Needed: 20,000 gears a year for the motor shaft that turns a pool robot's intake rotor. The gear runs open in pool water at 60 rpm and is never greased.

Its partner has 20 teeth, module 1.5, 20° pressure angle, 6.5 mm face width, each tooth thinned by 0.2 mm, and sits 30 mm above, turning at the same speed. It lifts away upward whenever the owner takes the basket out, drops back blind, and may ride 0.3 mm high.

Along the shaft, from the partner's inboard face (0): an E-clip holds at -0.1 mm, and a bearing's face stands at +10 mm. The shaft is 4 mm stainless with a flat 0.5 mm deep, which ends at +9.5 mm.

Torque is limited to 0.16 N·m, reached each time a twig jams the rotor.

Equal speed at 30 mm between centres fixes 20 teeth of module 1.5. The material has to run wet and without grease, so it is acetal, injection moulded with all teeth in one mould half.

A jam puts 0.16 / 0.015 = 10.7 N on a tooth, about 6 MPa at the root, which is 2.3 mm thick, over 6.5 mm of width. The weak place is the flat. Over 6.5 mm its edge would see about 42 MPa; a hub 3 mm longer brings that down to 29 MPa and still leaves 0.5 mm to the bearing.

The teeth are thinned for 0.4 mm of backlash, so the partner drops in easily and grit can pass. Recesses 2.1 mm deep on both faces leave a 2.3 mm web and a rim of about 2.6 mm, close enough in thickness to shrink evenly and stay round. The D-bore has 0.04 mm of play and slides on by hand.

The model, in build123d:

```python
"""Drive gear."""

import math
from build123d import *

SHAFT_FLAT = 0.5
MODULE = 1.5
TEETH = 20
GEAR_W = 6.5
BACKLASH = 0.4
GEAR_RIM = MODULE * (TEETH / 2 - 3)
DRIVE_SHAFT_D = 4
DRIVE_HUB = 3


def prism(face, plane, depth, draft=0.0):
    """The face, laid on the plane and extruded along its normal; it narrows by the draft."""
    solid = Solid.extrude(face, (0, 0, abs(depth)))
    if draft:
        solid = solid.draft(solid.faces().sort_by(Axis.Z)[1:-1], Plane.XY, draft)
    return plane.location * (solid.mirror(Plane.XY) if depth < 0 else solid)


def at_z(z):
    return Plane.XY.offset(z)


def flatted(d):
    """A shaft's section with its flat, which lies on top."""
    with BuildSketch() as sketch:
        Circle(d / 2)
        with Locations((0, d / 2 - SHAFT_FLAT)):
            Rectangle(d, d, align=(Align.CENTER, Align.MIN), mode=Mode.SUBTRACT)
    return sketch.face()


def gear_outline():
    """Involute teeth at 20 degrees."""
    pitch = MODULE * TEETH / 2
    base, root, tip = pitch * math.cos(math.radians(20)), pitch - 1.25 * MODULE, pitch + MODULE
    involute = lambda r: math.sqrt((r / base) ** 2 - 1) - math.acos(base / r)
    half = lambda r: (math.pi * MODULE - BACKLASH) / 4 / pitch + involute(pitch) - involute(max(r, base))
    with BuildSketch() as teeth:
        with BuildLine():
            for k in range(TEETH):
                at = lambda r, side, n=k: Vector(r, 0).rotate(Axis.Z, math.degrees(side * half(r)) + 360 * n / TEETH)
                for side in (-1, 1):
                    Spline(*[at(r, side) for r in (root, base, (base + pitch) / 2, pitch, pitch + MODULE / 2, tip)])
                Line(at(tip, -1), at(tip, 1))
                Line(at(root, 1), at(root, -1, k + 1))
        make_face()
    return teeth.face()


shaft_d = DRIVE_SHAFT_D
turn = 180 / TEETH
hub = DRIVE_HUB

with BuildPart() as wheel:
    with BuildSketch():
        add(gear_outline().rotate(Axis.Z, turn))
    extrude(amount=GEAR_W)
    for z, way in ((0, 1), (GEAR_W, -1)):
        with BuildSketch(at_z(z)):
            Circle(GEAR_RIM)
            Circle(shaft_d / 2 + 2.4, mode=Mode.SUBTRACT)
        extrude(amount=way * 2.1, mode=Mode.SUBTRACT)
    Cylinder(shaft_d / 2 + 2.4, GEAR_W + hub, align=(Align.CENTER, Align.CENTER, Align.MIN))
    add(prism(flatted(shaft_d + 0.04), Plane.XY, GEAR_W + hub), mode=Mode.SUBTRACT)

result = wheel.part
```
